A long steel tube carries torque between the two belt drives of a gantry. This part ends the tube and leads into a clamp coupling.

- Tube: 30 mm outside, 25 mm inside, mild steel, permanently joined to this part.
- Coupling: slit, bore 14 mm before it is clamped, 34 mm outside, 50 mm long. Half its length is for our side, and the next shaft begins 1 mm beyond its middle.
- From the tube's end to the coupling's middle is 45 mm.

The coupling must slide on without touching the tube end. Torque reaches 20 N m in both directions if one side jams, at up to 600 rpm. The tube must run true with the coupling. Dry indoor use; 40 a year, two per machine.

Running true is the main demand, so every diameter is turned on one axis from a single bar. S235 welds readily to the mild steel tube.

A 24.9 mm spigot, 20 mm long, enters the tube with 0.1 mm of play and centres it before welding. The collar behind it is 30 mm across, flush with the tube, so the seam runs round an even joint. The collar is 16 mm long, which keeps the weld's heat away from the clamped end.

The stub is 13.96 mm in diameter and 28 mm long. That is 0.04 mm under the open bore, so the coupling slides on and then closes on the stub. About 24 mm sits in the coupling, and 4 mm stays clear between coupling and collar. At 20 N m its shear stress is 16 x 20,000 / (π x 13.96³) = 37 MPa, low for this steel. A 1.5 mm cone eases the step at its root, and a chamfer leads it into the bore.

CAD program (CadQuery, mm):

```python
"""Shaft hub. The collar's face toward the coupling lies at z = 0, the tube's end at z = 16; the stub points to -z."""

import cadquery as cq

LEAD_IN = 0.5
SPLINE_D = 14
HUB_STUB = 28
HUB_L = 16
HUB_SPIGOT = 20
SYNC_D = 30
SYNC_WALL = 2.5


def turned(points):
    """Revolves an outline of (radius, z) about z."""
    return cq.Workplane("XZ").polyline(points).close().revolve(360, (0, 0, 0), (0, 1, 0))


def hub_blank():
    spigot, stub, top = SYNC_D / 2 - SYNC_WALL - 0.05, (SPLINE_D - 0.04) / 2, HUB_L + HUB_SPIGOT
    outer = [(0, -HUB_STUB), (stub - LEAD_IN, -HUB_STUB), (stub, LEAD_IN - HUB_STUB), (stub, -1.5), (stub + 1.5, 0), (SYNC_D / 2 - LEAD_IN, 0), (SYNC_D / 2, LEAD_IN)]
    return outer + [(SYNC_D / 2, HUB_L), (spigot, HUB_L), (spigot, top - 1), (spigot - 1, top), (0, top)]


result = turned(hub_blank())
```
